Before pump-down, two screws pull the chamber's lid onto its O-ring. They must be captive, and when undone nothing may stand out below the lid, where the sealing face is.

z = 0 is the lid's underside. The screw runs in a sleeve in the lid: 6.2 mm bore from z = 12.5 to 14.5, then 8.3 mm up to a seat at z = 25.5, then 10.2 mm up to z = 37. A spring, 8 mm outside, stands in the middle bore and lifts the screw by its head. A DIN 6799 clip, size 4 and 0.7 mm thick, stops that rise against the sleeve's end at z = 12.5.

Tightening moves the screw down 9.5 mm. The body's M6 thread begins 1 mm below the lid and is 9 mm long, in a hole 14 mm deep.

The tightening torque is 2 N m, which gives about 1.7 kN. Users have a 5 mm hexagon key. 300 a year.

The clip's groove decides the material. It lies between head and thread, so the full pull passes through its 4 mm core: 1,700 / 12.6 = 135 MPa. With the notch and the twist of tightening I estimate some 570 MPa, still to be tested. Ordinary stainless would yield; 17-4PH bar yields at 725 MPa as bought, with no hardening after turning.

Lengths follow from the two end positions. Undone, the tip stands at z = 0.5, inside the lid, and the head's underside at z = 35. After 9.5 mm of travel the head sits on its seat, and the tip is 8 mm into the body's thread. The M6 thread is 10 mm long, so it stays clear of the sleeve.

The groove starts at z = 11.8, which puts the clip's top against the sleeve at z = 12.5.

The head is 10 mm across, to run in the 10.2 mm bore, and 7 mm high. It has a broached 5 mm socket, 3.5 mm deep.

The part in CadQuery (millimetres):

```python
"""Lid screw. Draws the lid onto its seal until the vacuum holds it; undone, it springs back into the lid. Origin on the lid's underside."""

from math import sqrt
import cadquery as cq

COARSE = {3: 0.5, 4: 0.7, 5: 0.8, 6: 1, 7: 1, 8: 1.25}  # metric pitches
E_CLIP_T = 0.7
E_CLIP_GROOVE = 0.75
LID_SCREW_TOP = 42
LID_SCREW_HEAD = (10, 7)
LID_SCREW_D = 6
LID_SCREW_TIP = 0.5
LID_SCREW_KEY = (5, 3.5)
RETAINER_Z = 12.5

LID_SCREW_NECK = LID_SCREW_TOP - LID_SCREW_HEAD[1]
key, deep = LID_SCREW_KEY

screw = (
    cq.Workplane("XY", origin=(0, 0, LID_SCREW_TIP))
    .circle(LID_SCREW_D / 2)
    .extrude(LID_SCREW_NECK - LID_SCREW_TIP)
    .faces(">Z")
    .workplane()
    .circle(LID_SCREW_HEAD[0] / 2)
    .extrude(LID_SCREW_HEAD[1])
)
screw = screw.faces("<Z").edges().chamfer(0.75 * COARSE[LID_SCREW_D])
screw = screw.faces(">Z").edges().chamfer(0.5)

groove = (
    cq.Workplane("XY", origin=(0, 0, RETAINER_Z - E_CLIP_T))
    .circle(LID_SCREW_D / 2)
    .circle(2)
    .extrude(E_CLIP_GROOVE)
)
screw = screw.cut(groove)  # DIN 6799 4

bore = (
    cq.Workplane("XY", origin=(0, 0, LID_SCREW_TOP - deep - 0.5))
    .circle(key / 2)
    .extrude(deep + 0.5)
)
socket = (
    cq.Workplane("XY", origin=(0, 0, LID_SCREW_TOP - deep))
    .polygon(6, 2 * key / sqrt(3))
    .extrude(deep)
)
screw = screw.cut(bore).cut(socket)

result = screw
```
